This is the centre housing of a driven solid axle on a crawler truck, 400 a year, holding a 30.8 mm ring gear in grease. Seen from the axle's centre, tubes with 33 mm spigots, 2 mm long, close it 14 mm to each side with four M2.5 screws on a 39 mm circle, and pinion carriers or covers with 16 mm spigots close it 20 mm ahead and behind with four M2.5 screws on a 22 mm circle, all at 45 degrees. Two link balls, 9 mm wide with centres 15 mm apart, share one M3 bolt 14 mm toward the links and 27.5 mm up, and push or pull with 70 N together; the axle runs 60 mm above stony ground and 30 mm must stay clear.

Two crossing bores have to stay square for the bevel gears to mesh, so I mill the case from one block of 6061: along the axle first, then the back, then the pinion's bores.

One 33 mm bore runs straight through. It takes both tube spigots and leaves 1.1 mm round the ring gear. The 16 mm cross bore also goes right through, so either end can take a pinion or a cover.

The outside is an octagon, 40 mm long and 46 mm high, which leaves 37 mm to the ground. The tube screws sit where the wall is 6.8 mm thick, with 1.75 mm of metal to the bore and 2.6 mm to the sloping faces. Those slopes also help it slide off stones. Front and back walls are 3.5 mm at their thinnest, but about 5.5 mm at the carrier screws.

The link lug is 6 mm wide, just the gap between the two balls, and is milled in one piece with the case.

CAD program (build123d, mm):

```python
"""Axle case."""

from collections import namedtuple
from math import cos, radians, sin, tan
from build123d import *

SIDES = (-1, 1)
PITCH = {2: 0.4, 2.5: 0.45, 3: 0.5, 4: 0.7}  # ISO metric coarse
CLEAR = {2: 2.2, 2.5: 2.7, 3: 3.2, 4: 4.2}  # close clearance holes
CASE_X, CASE_Z, CASE_W, CASE_BORE = 20, 23, 28, 33
CASE_FLAT_Z, CASE_FLAT_X = 13, 10
TUBE_SCREW_R = 19.5
CARRIER_SPIGOT = 16
CARRIER_SCREW_R = 11
UPPER_BOLT = (14, 27.5)
LUG_T = 6
Bore = namedtuple("Bore", "at along d depth tap sink through", defaults=(False, 0, False))
X = Vector(1, 0, 0)
Y = Vector(0, 1, 0)
LOW = (Align.CENTER, Align.CENTER, Align.MIN)


def polar(r, angle):
    return Vector(r * cos(radians(angle)), r * sin(radians(angle)))


def ring_of(r, count, start=0):
    return [polar(r, start + 360 * k / count) for k in range(count)]


def frame_at(origin, z, x=None):
    return Location(Plane(Vector(origin), x_dir=x, z_dir=z))


def drill(bores):
    """Cuts the holes into the part in hand. A blind tapped hole is drilled three pitches deeper, at its core size."""
    for b in bores:
        with Locations(frame_at(b.at, b.along)):
            Cylinder(b.d / 2, b.depth, align=LOW, mode=Mode.SUBTRACT)
            if b.tap and not b.through:
                Cylinder((b.d - PITCH[b.d]) / 2, b.depth + 3 * PITCH[b.d], align=LOW, mode=Mode.SUBTRACT)
            if b.sink:
                Cone(b.sink / 2, 0, b.sink / 2, align=LOW, mode=Mode.SUBTRACT)


def rounded(corners, plane=Plane.XY):
    """A sketch through (x, y, corner radius) points."""
    turns = []
    for k, (x, y, r) in enumerate(corners):
        at = Vector(x, y)
        back, on = ((Vector(c[:2]) - at).normalized() for c in (corners[k - 1], corners[(k + 1) % len(corners)]))
        half = radians(back.get_angle(on)) / 2
        turns.append([at + back * (r / tan(half)), at + (back + on).normalized() * (r / sin(half) - r), at + on * (r / tan(half))] if r else [at])
    with BuildSketch(plane) as outline:
        with BuildLine():
            for turn, following in zip(turns, turns[1:] + turns[:1]):
                if len(turn) > 1:
                    ThreePointArc(*turn)
                Line(turn[-1], following[0])
        make_face()
    return outline.sketch


def mirrored(half):
    """An outline that is symmetric about the x axis, from its upper half."""
    return half + [(x, -y, r) for x, y, r in half[::-1]]


CASE_BORES = [*[Bore((p.X, s * CASE_W / 2, p.Y), -s * Y, 2.5, 6.5, True) for p in ring_of(TUBE_SCREW_R, 4, 45) for s in SIDES],
              Bore((UPPER_BOLT[0], LUG_T / 2, UPPER_BOLT[1]), -Y, CLEAR[3], LUG_T, through=True),
              *[Bore((s * CASE_X, p.X, p.Y), -s * X, 2.5, 6.5, True, through=True) for p in ring_of(CARRIER_SCREW_R, 4, 45) for s in SIDES]]
extra = ()

corners = [(CASE_X, CASE_FLAT_Z, 3), (CASE_FLAT_X, CASE_Z, 6), (-CASE_FLAT_X, CASE_Z, 6), (-CASE_X, CASE_FLAT_Z, 3)]
with BuildPart() as case:
    extrude(rounded(mirrored(corners), Plane.XZ), CASE_W / 2, both=True)
    x, z = UPPER_BOLT
    extrude(rounded([(2.7, CASE_Z - 1, 0), (2.7, CASE_Z, 0), (6, CASE_Z, 6.2), (x - 1.7, z + 4, 4), (x + 4, z + 4, 3.9), (CASE_X - 0.4, CASE_FLAT_Z, 0)], Plane.XZ), LUG_T / 2, both=True)  # lug for the upper links
    Cylinder(CASE_BORE / 2, CASE_W, rotation=(90, 0, 0), mode=Mode.SUBTRACT)
    Cylinder(CARRIER_SPIGOT / 2, 2 * CASE_X, rotation=(0, 90, 0), mode=Mode.SUBTRACT)
    drill([*CASE_BORES, *extra])

result = case.part
```
